A toy quadcopter's camera hangs under its belly, and this is the upper half of its housing; z = 0 is the joint with the lower half, which is 19 mm wide and 38 mm long (y = 0 at its front, y aft) and has locating tabs inside its long sides. The belly's underside is at z = 4.2 from y = 13 aft and steps up to z = 11.6 ahead of that; its low part has a slot 10.2 mm wide from y = 14.8 to 17.9 in a 1.1 mm floor, by which this half must hang the camera's front end when it is pushed up and then aft. Inside, a circuit board with its upper face at z = -0.8 has 1.6 mm holes at x = -5.2, y = 4.3 and x = 5.2, y = 33.7, an 8.6 x 4.6 mm socket at y = 9.5 that is plugged from above, a forward lens on z = 0 and a card slot at y = 21.5 on the -x side; the camera weighs 7 g and may carry 10 g, 100,000 a year.

The half is a shallow ABS lid with 1.1 mm walls, and its top is at z = 4.1, just under the belly. The lens barrel, the eye and the card slot are all split on the joint, so each half moulds with a straight pull.

The camera hangs from a hook on the roof, 10 mm wide, that passes up through the belly's slot and reaches 1.5 mm aft over its floor. An overhang like this would normally need a side core. I leave a window in the roof right under it, and a finger of the mould's core comes through there to form its underside. The load is only 17 g, and a bump from below presses the roof on the belly instead of pulling on the hook.

Two bosses, 3.2 mm across, come down to the circuit board at its holes. Screws from below clamp the board against them and close the housing at the same time. An opening of 9 x 5 mm lets the plug in from above.

The model, in CadQuery:

```python
"""Camera top, drawn where it sits in the aircraft: the brief's z = 0 is CAMERA_SEAM (8.6 here), and its y = 0 is CAMERA_FRONT (-33.5 here)."""

import math
import cadquery as cq

DRAFT = 1
PLAY = 0.1
FLOOR = 1.1
SMALL_PILOT_D = 1.1
SMALL_BOSS_D = 3.2
BAY_Z = 12.8
CAMERA_W, CAMERA_FRONT, CAMERA_BACK, CAMERA_H, CAMERA_WALL, CAMERA_ROUND = 19, -33.5, 4.5, 8.2, 1.1, 1.5
CAMERA_TOP = BAY_Z - PLAY
CAMERA_SEAM = CAMERA_TOP - CAMERA_H / 2
BARREL_D, BARREL_L, EYE_D = 6.6, 3.5, 2.8
CAMERA_SOCKET, CAMERA_SOCKET_Y = (8.6, 4.6), -24
CAMERA_SCREWS = [(-5.2, -29.2), (5.2, 0.2)]
CAMERA_BOARD_Z = 7
HOOK_W, HOOK_Y, HOOK_REACH, CARD_Y = 10, -15.7, 1.6, -12


def block(x0, x1, y0, y1, z0, z1):
    """A block between two opposite corners."""
    return cq.Workplane("XY", origin=(x0, y0, z0)).box(x1 - x0, y1 - y0, z1 - z0, centered=False)


def turned(profile):
    """A solid of revolution through (radius, z) points, about the upright axis."""
    return cq.Workplane("XZ").polyline(profile).close().revolve(360, (0, 0, 0), (0, 1, 0))


def post(d, z0, z1, draft):
    """A round post, d across at z1, that widens by its draft toward its root at z0."""
    root = d / 2 + abs(z1 - z0) * math.tan(math.radians(draft))
    return turned([(0, z0), (root, z0), (d / 2, z1), (0, z1)])


def bore(d, z0, z1, lead=0.3):
    """A hole from its mouth at z0 up to z1, with a lead-in chamfer."""
    return turned([(0, z0 - PLAY), (d / 2 + lead + PLAY, z0 - PLAY), (d / 2, z0 + lead), (d / 2, z1), (0, z1)])


BAY_FLOOR = BAY_Z + FLOOR


def camera_half(wall=0.0):
    """The upper half of the camera with its barrel, or with wall the room in it."""
    outline = (
        cq.Sketch()
        .rect(CAMERA_W - 2 * wall, CAMERA_BACK - CAMERA_FRONT - 2 * wall)
        .vertices()
        .fillet(2 * CAMERA_ROUND - wall)
    )
    half = (
        cq.Workplane("XY", origin=(0, (CAMERA_FRONT + CAMERA_BACK) / 2, CAMERA_SEAM))
        .placeSketch(outline)
        .extrude(CAMERA_H / 2 - wall, taper=2 * DRAFT)
        .faces(">Z")
        .edges()
        .fillet(CAMERA_ROUND - wall)
    )
    tip, r = CAMERA_FRONT - BARREL_L + wall, BARREL_D / 2 - wall
    barrel = (
        cq.Workplane("XY", origin=(0, 0, CAMERA_SEAM))
        .polyline([(0, tip), (r - 0.7, tip), (r, tip + 0.7), (r, CAMERA_FRONT + 2), (0, CAMERA_FRONT + 2)])
        .close()
        .revolve(180, (0, 0, 0), (0, -1, 0))
    )
    return half.union(barrel)


# The lens's eye and the slot for the microSD card, both on the seam
eye = cq.Workplane("XZ", origin=(0, CAMERA_FRONT - 1, CAMERA_SEAM)).circle(EYE_D / 2).extrude(BARREL_L)
card = block(-CAMERA_W / 2 - 1, -CAMERA_W / 2 + 1.5, CARD_Y - 5.8, CARD_Y + 5.8, CAMERA_SEAM - 0.7, CAMERA_SEAM + 0.7)
socket = cq.Workplane("XY", origin=(0, CAMERA_SOCKET_Y, CAMERA_TOP)).box(CAMERA_SOCKET[0] + 0.4, CAMERA_SOCKET[1] + 0.4, 3)

roof = CAMERA_TOP - CAMERA_WALL
top = camera_half().cut(camera_half(CAMERA_WALL)).cut(eye).cut(card).cut(socket)

boss = post(SMALL_BOSS_D, roof, CAMERA_BOARD_Z + 0.8, DRAFT)
pilot = bore(SMALL_PILOT_D, CAMERA_BOARD_Z + 0.8, roof - PLAY)
for x, y in CAMERA_SCREWS:
    top = top.union(boss.translate((x, y, 0))).cut(pilot.translate((x, y, 0)))

# The hook, over the window that moulds it
window = block(-HOOK_W / 2 - 0.3, HOOK_W / 2 + 0.3, HOOK_Y, HOOK_Y + HOOK_REACH + 0.3, roof, CAMERA_TOP)
toe = BAY_FLOOR + PLAY
hook = (
    cq.Workplane("YZ")
    .polyline([
        (HOOK_Y - 1.1, CAMERA_TOP), (HOOK_Y, CAMERA_TOP), (HOOK_Y, toe), (HOOK_Y + HOOK_REACH - 0.5, toe), (HOOK_Y + HOOK_REACH, toe + 0.15),
        (HOOK_Y + HOOK_REACH, toe + FLOOR), (HOOK_Y - 1.1, toe + FLOOR),
    ])
    .close()
    .extrude(HOOK_W / 2, both=True)
)

result = top.cut(window).union(hook)
```
